The first gear on a toy's drive motor: small, fast and the part most likely to whine. Two per robot, 100,000 a year.

The motor shaft is 2.0 mm in diameter, knurled, and ends 9.5 mm in front of the motor's face. The pinion drives an acetal wheel of 30 teeth, module 0.5, 20° pressure angle, with a profile shift of −0.3, at a centre distance of 10.0 mm. The ratio must be 3:1. The wheel's teeth lie between 2.5 and 5.0 mm from the motor's face. The motor's nose ends at 1.6 mm, so begin beyond that.

It turns at 9000 rpm and carries 4.5 mN·m when the motor stalls. It gets a little grease at assembly and nothing after. It must not slip or split on the shaft.

A ratio of 3:1 with 30 teeth leaves ten on the pinion. So few would be badly undercut, so the profile is shifted by +0.3. That thickens the roots and matches the wheel's −0.3, which keeps the centre distance at 10.0 mm.

Nylon is the choice for two reasons: it runs quietly against acetal, and it stretches over a knurl without splitting. The bore is 1.9 mm, 0.1 mm under the shaft, and 1.07 mm of material remains below the tooth roots.

The load is small. At stall the tooth force is 4.5 / 2.5 = 1.8 N on a 2.5 mm face, about 5 MPa at the root with a form factor of 0.3. The pinion is 4 mm long, so it covers the whole width of the wheel even if it is pressed on slightly off, and has more length to grip. It is moulded complete, with a lead-in at the bore.

The part in CadQuery (millimetres):

```python
"""Motor pinion. z = 0 is the end with the lead-in; it goes toward the motor and sits 2.0 mm in front of the motor's face."""

import math
import cadquery as cq

KNURL_BITE = 0.1
LEAD_IN = 0.3
MODULE, SHIFT, BACKLASH = 0.5, 0.3, 0.12
STAGES = [(10, 30), (12, 32), (12, 36), (12, 36)]  # pinion and wheel, from the motor on: 72 to 1
MOTOR_SHAFT = (2.0, 9.5)
PINION_L = 4.0


def sin(degrees):
    return math.sin(math.radians(degrees))


def cos(degrees):
    return math.cos(math.radians(degrees))


def tan(degrees):
    return math.tan(math.radians(degrees))


def polar(r, degrees):
    return (r * cos(degrees), r * sin(degrees))


def involute(teeth, module, shift, backlash):
    """The outline of a 20 degree spur gear; the first tooth lies on +x."""
    pitch = module * teeth / 2
    base, tip, root = pitch * cos(20), pitch + module * (1 + shift), pitch - module * (1.25 - shift)

    def rolled(r):
        a = math.acos(min(base / r, 1))
        return math.degrees(math.tan(a) - a)

    def half(r):
        thickness = module * (math.pi / 2 + 2 * shift * tan(20)) - backlash / 2
        return math.degrees(thickness / (2 * pitch)) + rolled(pitch) - rolled(r)

    low = max(base, root)
    middle = (2 * low + tip) / 3
    gear = cq.Workplane("XY").moveTo(*polar(low, -half(low)))
    for k in range(teeth):
        at, following = 360 * k / teeth, 360 * (k + 1) / teeth
        gear = (
            gear.threePointArc(polar(middle, at - half(middle)), polar(tip, at - half(tip)))
            .lineTo(*polar(tip, at + half(tip)))
            .threePointArc(polar(middle, at + half(middle)), polar(low, at + half(low)))
        )
        if root < base:
            gear = gear.lineTo(*polar(root, at + half(root))).lineTo(*polar(root, following - half(root)))
        if k < teeth - 1:
            gear = gear.lineTo(*polar(low, following - half(low)))
    return gear.close()


bore_d = MOTOR_SHAFT[0] - KNURL_BITE

pinion = (
    involute(STAGES[0][0], MODULE, SHIFT, BACKLASH)
    .extrude(PINION_L)
    .faces("<Z")
    .workplane(origin=(0, 0, 0))
    .cskHole(bore_d, bore_d + 2 * LEAD_IN, 90)
)

result = pinion
```
